This is the front half of a two-piece piston in a 10 mm bore air cylinder. From its front face, on which a soft bumper lies, the rod enters with a 3.94 mm shank, eased to 3.74 mm over its last 0.3 mm, that ends in a flat shoulder at 1.5 mm; a 2.46 mm tail runs on through the part. Behind it come a ring magnet and the 4.9 mm hub of the second half, which clamps this part against the shoulder. It carries one lip seal, 7 × 10 × 2.1 mm. Stops load the shoulder with 0.2 kN and the front face with 0.3 kN, at up to 800 mm/s. A wear ring elsewhere guides the stack, so this part must not touch the bore. It may be up to 5 mm long; 20,000 are made a year.

Every surface is round, so the part is turned from bar and parted off. Stainless 303 cuts freely and gives the rod's shoulder a firm seat: 200 N on 5.3 mm² is 38 MPa.

The outside is 9.6 mm, which keeps the metal 0.2 mm a side clear of the bore. A groove 7 mm in diameter and 2.4 mm wide takes the 2.1 mm seal, with a 0.6 mm land on each side; together they make the length 3.6 mm.

The front is counterbored to 4 mm, 1.5 mm deep, so the shank's end lies inside and lengthens the joint for the retaining compound. The rest of the bore is 2.5 mm and leaves 0.02 mm a side round the tail for it. Small lead-ins at both steps help the rod in, and the outer edges are chamfered for the seal.

CAD program (FreeCAD, mm):

```python
"""Piston. Along z from the face that carries the front bumper."""

import math

import FreeCAD as App
import Part
from FreeCAD import Vector

BORE = 10
EDGE = 0.3
FINE_EDGE = 0.1
DRILL_POINT = 118
ROD_D = 4
SEAT_DEPTH = 1.5  # the shank enters the piston so far
TAIL_HOLE = 2.5  # leaves 5.3 mm2 of shoulder, good for 1.2 kN
PISTON_D, PISTON_L = BORE - 0.4, 3.6  # the wear ring keeps the metal off the bore
PISTON_COUNTERBORE = ROD_D
GROOVE_D, GROOVE_W = 7, 2.4
PISTON_LAND = (PISTON_L - GROOVE_W) / 2

piston = Part.makeCylinder(PISTON_D / 2, PISTON_L)
piston = piston.makeChamfer(EDGE, [e for e in piston.Edges if isinstance(e.Curve, Part.Circle)])

# seal groove
groove_base = Vector(0, 0, PISTON_LAND)
groove = Part.makeCylinder(BORE / 2, GROOVE_W, groove_base)
groove = groove.cut(Part.makeCylinder(GROOVE_D / 2, GROOVE_W, groove_base))
piston = piston.cut(groove)

# seat of the rod's shoulder, with lead-ins
piston = piston.cut(Part.makeCylinder(PISTON_COUNTERBORE / 2, SEAT_DEPTH))
piston = piston.cut(Part.makeCone(PISTON_COUNTERBORE / 2 + EDGE, PISTON_COUNTERBORE / 2, EDGE))

seat = Vector(0, 0, SEAT_DEPTH)
lead_in = FINE_EDGE / math.tan(math.radians(DRILL_POINT / 2))
piston = piston.cut(Part.makeCylinder(TAIL_HOLE / 2, PISTON_L, seat))
piston = piston.cut(Part.makeCone(TAIL_HOLE / 2 + FINE_EDGE, TAIL_HOLE / 2, lead_in, seat))

result = piston.removeSplitter()
Part.show(result)
```
